Wanted: the part that fixes a wooden propeller to a motor, for three of the rotors on each aircraft, 300 a year. These rotors turn anticlockwise seen from above. Heights count from the motor's flat top, which is 22 mm across.

- A 4 mm shaft stands 2.5 mm proud of that top. Round it are three M2.5 threads, 4.5 mm deep, at 7 mm radius.
- The propeller's hub is 13 mm thick with a 6.1 mm bore. On it go a 3.5 mm washer and a nut with a right-hand M6 thread, 11 mm deep.
- Peak torque is 0.31 N m, thrust 18 N, speed 7,400 rpm. The propeller must run true and must not slip.
- Propellers are changed in the field without disturbing the motor.

Running true at 7,400 rpm asks for the bore, seat and stud on one axis, so this is a turned part, in 6061 for low weight.

A bore reamed to 4 mm, 3 mm deep, centres it on the shaft. Three M2.5 screws hold the 21 mm flange. Their heads sink into 3 mm counterbores, so the 6 mm thick flange is flat for the propeller and stays on the motor when the propeller comes off.

The 6 mm stud stands 26 mm above the seat. Its first 14 mm are plain and centre the hub; the last 12 mm are threaded, and 9.5 mm enter the nut. Drag on an anticlockwise propeller tightens a right-hand nut.

With friction of 0.3 at 7.5 mm radius, 0.31 N m needs only about 140 N of clamping. Nine V-grooves, 0.4 mm deep, in threes between the screws, also let the wood bed in.

The model, in CadQuery:

```python
"""Prop adapter."""

import math
import cadquery as cq

LEAD = 0.3  # bevel on the flange's two outer edges
MOTOR_SHAFT = 4
ADAPTER_D, ADAPTER_H, ADAPTER_SCREW_R, ADAPTER_HOLE, ADAPTER_CBORE = 21, 6, 7, 2.7, (4.8, 3)
PILOT_REAM = 3
PILOT_DRILL = 3.6
STUD_D = 6
STUD_L = 26
STUD_CHAMFER = 0.7
SERRATIONS, SERRATION_DEPTH, SERRATION_R = (36, 60, 84), 0.4, 6.8  # between each two screws


def blind_hole(d, depth, drill, drilled):
    """What a blind hole takes away from z = 0 downward: drilled, then reamed or tapped to d."""
    return (
        cq.Workplane("XZ")
        .polyline([
            (0, 0),
            (0, -drilled - drill / 2 * math.tan(math.radians(20))),
            (drill / 2, -drilled),
            (drill / 2, -depth),
            (d / 2, -depth),
            (d / 2, 0),
        ])
        .close()
        .revolve(360, (0, 0), (0, 1))
    )


adapter = (
    cq.Workplane("XY")
    .circle(ADAPTER_D / 2)
    .extrude(ADAPTER_H)
    .union(cq.Workplane("XY").circle(STUD_D / 2).extrude(ADAPTER_H + STUD_L))
    .faces(">Z")
    .edges()
    .chamfer(STUD_CHAMFER)
    .edges(cq.selectors.RadiusNthSelector(-1))
    .chamfer(LEAD)
    .cut(blind_hole(MOTOR_SHAFT, PILOT_REAM, MOTOR_SHAFT - 0.2, PILOT_DRILL).rotate((0, 0, 0), (1, 0, 0), 180))  # pilots on the motor's shaft
    .copyWorkplane(cq.Workplane("XY", origin=(0, 0, ADAPTER_H)))
    .polarArray(ADAPTER_SCREW_R, 0, 360, 3)
    .cboreHole(ADAPTER_HOLE, ADAPTER_CBORE[0], ADAPTER_CBORE[1], ADAPTER_H)
)

groove = (
    cq.Workplane("YZ", origin=(SERRATION_R, 0, 0))
    .polyline([
        (0, ADAPTER_H - SERRATION_DEPTH),
        (1, ADAPTER_H - SERRATION_DEPTH + 1),
        (-1, ADAPTER_H - SERRATION_DEPTH + 1),
    ])
    .close()
    .extrude(ADAPTER_D / 2)
)
for k in range(3):
    for a in SERRATIONS:
        adapter = adapter.cut(groove.rotate((0, 0, 0), (0, 0, 1), 120 * k + a))  # the wood beds into these grooves

result = adapter
```
